Two arms and a pair of levers turn together as one bell crank in a cart lift; this part is the body that joins them and turns on fixed shafts. The shafts are 20 mm in diameter and stand 23 mm inwards from two side plates, 244 mm apart face to face. Welding moves those plates by up to a millimetre, so each end needs room for a shim of 0.3 to 2.5 mm.

Each shaft runs in a dry flanged bush, 23 mm outside, 20 mm long below a 1.5 mm flange. The arms are 60 mm long from axis to pin and sit 43.5 mm either side of the middle. Together they can pass 550 N m along the part to the levers, and the lift's rod pushes sideways with 7.5 kN, 75 mm from the middle. The arms' and levers' holes will be cut to suit your outside. It swings 60° a stroke. Yearly need: 600.

A thick-walled tube does this with almost no machining: S355 drawn tube, 40 mm outside and 22 inside, cut and faced to 238 mm. That leaves 3 mm at each end, for the 1.5 mm flange, a nominal 1.2 mm shim and 0.3 of play.

The size is ample. 550 N m gives 48 MPa in torsion, and the rod's push about 38 MPa in bending. The arms' load bends the tube more: 550 N m on 60 mm arms is 9.2 kN, half of it on each arm, 65.5 mm from the middle of the nearer bush, which gives 53 MPa. The two bend it at right angles, so they make 65 MPa at most, and about 106 MPa with the torsion. That is under a third of S355's yield of 355 MPa. The 9 mm wall also gives the arms something solid to be welded to.

The bushes need 23 mm seats, only 1 mm over the bore, so there is little to remove. The seats are bored in line to about 22.7 mm after the arms and levers are welded on, because the welds pull the tube and a reamer alone would follow it. Then they are reamed. Each is 24 mm deep, 4 more than the bush, as run-out for the reamer. The 22 mm bore between them stays clear of the shafts' ends. A 1.5 mm chamfer at each mouth clears the radius under the bush's flange.

The part in build123d (millimetres):

```python
"""Arm tube."""

from build123d import *

SPINE_X = 122
TUBE_D = 40
SHIM, SHIM_PLAY = 1.2, 0.3  # a shim at each end of an arm tube is picked to suit the welded side plates
TUBE_END = SPINE_X - SHIM - SHIM_PLAY - 1.5
PIVOT_BUSH = 23
LEAD_IN = 0.5
ARM_BUSH_LEAD = 1.5
X = Vector(1, 0, 0)
Z = Vector(0, 0, 1)
BOTH = (1, -1)


def on(point, normal, x_dir):
    return Plane(origin=point, x_dir=x_dir, z_dir=normal).location


def holes(points, d, z=0):
    """Through holes along z."""
    with Locations(*[(*p, z) for p in points]):
        Hole(d / 2)


def blind_seats(places, d, depth, lead=LEAD_IN):
    """Reamed holes with a lead-in, down the places' z."""
    with Locations(*places):
        CounterSinkHole(d / 2, d / 2 + lead, depth, 90)


TUBE_BORE, TUBE_SEAT, TUBE_ENDS = 22, 24, [on((0, 0, s * TUBE_END), s * Z, X) for s in BOTH]

with BuildPart() as tube:
    Cylinder(TUBE_D / 2, 2 * TUBE_END)
    holes([(0, 0)], TUBE_BORE)
    blind_seats(TUBE_ENDS, PIVOT_BUSH, TUBE_SEAT, ARM_BUSH_LEAD)

result = tube.part
```
